Behind a robot's tool flange sits a round shell, 300 a year, that links it to the last joint and carries 53 N m at peak. Measured along the axis from the tool's mounting face (z = 0, negative behind), the flange closes the shell at z = -13 with a 68 mm pilot and six M3 screws on 75 mm, a translucent ring of 82 mm bore, 86 mm outside and 4 mm thickness lies just behind that face and is lit by lamps within, and the joint's 72 mm spigot, 12.5 mm long, meets a shoulder at z = -54.2, with four 4 mm dowels and eight countersunk M3 screws 7.3 mm behind it. There the shell also carries a 3.6 mm wide ring and a rubber band over the screws, both on 82 mm, and a lip seal on 75 mm that runs on the joint's housing 13 mm behind the shoulder. At 0° a camera pod sits on an 86 mm diameter with a 3 mm dowel at z = -45, wires at z = -32 and M4 screws at y = ±10, z = -34, driven from inside, while M8 sockets with 8 mm of thread stand at z = -39, at 90° and 132°.

I turn the shell from 6061-T6 tube, with both bores finished together so that flange and joint share one axis.

Outside it is 86 mm, to suit the pod, and inside 68 mm, to suit the flange's pilot. The 9 mm wall pays for itself at the sockets: from a flat seat at 42 mm radius to the bore there are 8 mm, the full length of their thread. The flange's M3 threads also fit in the wall, with about 2 mm of metal on either side.

At the back a collar of 72 mm bore and 82 mm outside takes the spigot. Each dowel carries 53 / (4 x 0.036 m) = 368 N at peak torque, and in bending two of them carry twice that.

The pod's two screws slant 30° toward the back, so a straight driver reaches them through the collar's opening. At the front a 4 mm step seats the translucent ring, and six milled pockets open toward the inside to let the lamps' light into it.

CAD program (CadQuery, mm):

```python
"""End shell."""

import math
import cadquery as cq

FLANGE_OFFSET = 113.2
LEAD_IN = 0.5
SUNK_HEAD = 2.24

REACH = 59  # to the seam at the output
SEAM_D = 86
COLLAR = 13  # length of the collar that takes the next flange or link
COLLAR_D = 82
SOCKET_D = 72
RING = 3.6  # width of the seam ring
COLLAR_SCREWS = 8
DOWEL = 4  # diameter of the collar's dowels
SCREW = 3  # thread of the gear's and the collar's screws
SCREW_CLEARANCE = 3.4

SEAM_DOWELS = 4
DOWEL_PLAY = 0.01
COLLAR_NOSE = 1.5
LIP_ROOM = 2
END_SEAM = REACH - FLANGE_OFFSET
END_FRONT, END_BORE, END_PCD, LIGHT_RING, LIGHT_RING_BORE = -13, 68, 75, 4, 82
PORT_Z, PORT_ANGLES, PORT_SEAT = -39, (90, 132), 42
POD_Z = -32
POD_SEAT = SEAM_D / 2
POD_WAY_D, POD_DOWEL_Z, POD_SCREW_X, POD_SCREW_Y, POD_SCREW_SLANT, POD_SCREW_GRIP = 9, -45, 41.2, 10, 30, 8

COLLAR_STEP = END_SEAM - (COLLAR - LIP_ROOM)
COLLAR_END = END_SEAM - (COLLAR - 0.5)
COLLAR_SCREW_Z = END_SEAM - (RING + COLLAR - LIP_ROOM) / 2


def polar(radius, angle):
    return radius * math.cos(math.radians(angle)), radius * math.sin(math.radians(angle))


def radial_hole(d, depth, radius, z, angle):
    """A drill that enters at the given radius and runs towards the axis."""
    mouth = cq.Plane(origin=(*polar(radius, angle), z), xDir=(0, 0, 1), normal=(*polar(1, angle), 0))
    return cq.Workplane(mouth).workplane(offset=0.2).circle(d / 2).extrude(-depth - 0.2)


def end_shell_profile():
    """Half the cross-section, from (radius, z) corners."""
    inner, outer, nose = SOCKET_D / 2, COLLAR_D / 2, SOCKET_D / 2 + COLLAR_NOSE
    step = END_FRONT - LIGHT_RING
    return [(inner, END_SEAM), (inner, COLLAR_END + LEAD_IN), (inner + LEAD_IN, COLLAR_END),
            (nose, COLLAR_END), (nose, COLLAR_STEP), (outer, COLLAR_STEP), (outer, END_SEAM),
            (SEAM_D / 2, END_SEAM), (SEAM_D / 2, step),
            (LIGHT_RING_BORE / 2 - 0.1, step), (LIGHT_RING_BORE / 2 - 0.1, END_FRONT),
            (END_BORE / 2 + 0.3, END_FRONT), (END_BORE / 2, END_FRONT - 0.3), (END_BORE / 2, END_SEAM)]


shell = cq.Workplane("XZ").polyline(end_shell_profile()).close().revolve(360, (0, 0, 0), (0, 1, 0))

# pod
shell = shell.cut(radial_hole(POD_WAY_D, 10, POD_SEAT, POD_Z, 0))

# pod's dowel
shell = shell.cut(radial_hole(3.02, 10, POD_SEAT, POD_DOWEL_Z, 0))

# pod's screws and their heads
slant = math.radians(POD_SCREW_SLANT)
for side in (1, -1):
    at = cq.Workplane(cq.Plane(
        origin=(POD_SCREW_X, side * POD_SCREW_Y, POD_Z - 2),
        xDir=(0, 1, 0),
        normal=(-math.cos(slant), 0, -math.sin(slant))))
    shell = shell.cut(at.workplane(offset=POD_SCREW_GRIP).circle(7.5 / 2).extrude(8.2))
    shell = shell.cut(at.workplane(offset=-2).circle(4.3 / 2).extrude(POD_SCREW_GRIP + 2.2))

# flange: M3 threads and their core holes
front = cq.Workplane("XY", origin=(0, 0, END_FRONT))
shell = shell.cut(front.polarArray(END_PCD / 2, 0, 360, 6).circle(3 / 2).extrude(-8))
shell = shell.cut(front.polarArray(END_PCD / 2, 0, 360, 6).circle(2.5 / 2).extrude(-9))

# port seats and ports
for angle in PORT_ANGLES:
    shell = shell.cut(radial_hole(13, SEAM_D / 2 - PORT_SEAT, SEAM_D / 2, PORT_Z, angle))
    shell = shell.cut(radial_hole(8, 9, PORT_SEAT, PORT_Z, angle))

# light windows and light wells
shell = shell.cut(front.polarArray(END_PCD / 2, 30, 360, 6).circle(14 / 2).extrude(-LIGHT_RING))
shell = shell.cut(front.polarArray(END_BORE / 2 + 1, 30, 360, 6).circle(10 / 2).extrude(-2 * LIGHT_RING))

# collar: countersunk screws
wall = (COLLAR_D - SOCKET_D) / 2
sink_r, screw_r = SUNK_HEAD * SCREW / 2, SCREW_CLEARANCE / 2
sink = (
    cq.Workplane("XZ", origin=(COLLAR_D / 2, 0, COLLAR_SCREW_Z))
    .polyline([(-wall - 0.5, 0), (-wall - 0.5, screw_r), (screw_r - sink_r, screw_r),
               (0.2, sink_r + 0.2), (0.2, 0)])
    .close()
    .revolve(360, (0, 0, 0), (1, 0, 0))
)
for k in range(COLLAR_SCREWS):
    shell = shell.cut(sink.rotate((0, 0, 0), (0, 0, 1), 360 * (k + 0.5) / COLLAR_SCREWS))

# dowels
for k in range(SEAM_DOWELS):
    shell = shell.cut(radial_hole(DOWEL + DOWEL_PLAY, wall + 0.5, COLLAR_D / 2, COLLAR_SCREW_Z, 360 * k / SEAM_DOWELS))

result = shell
```
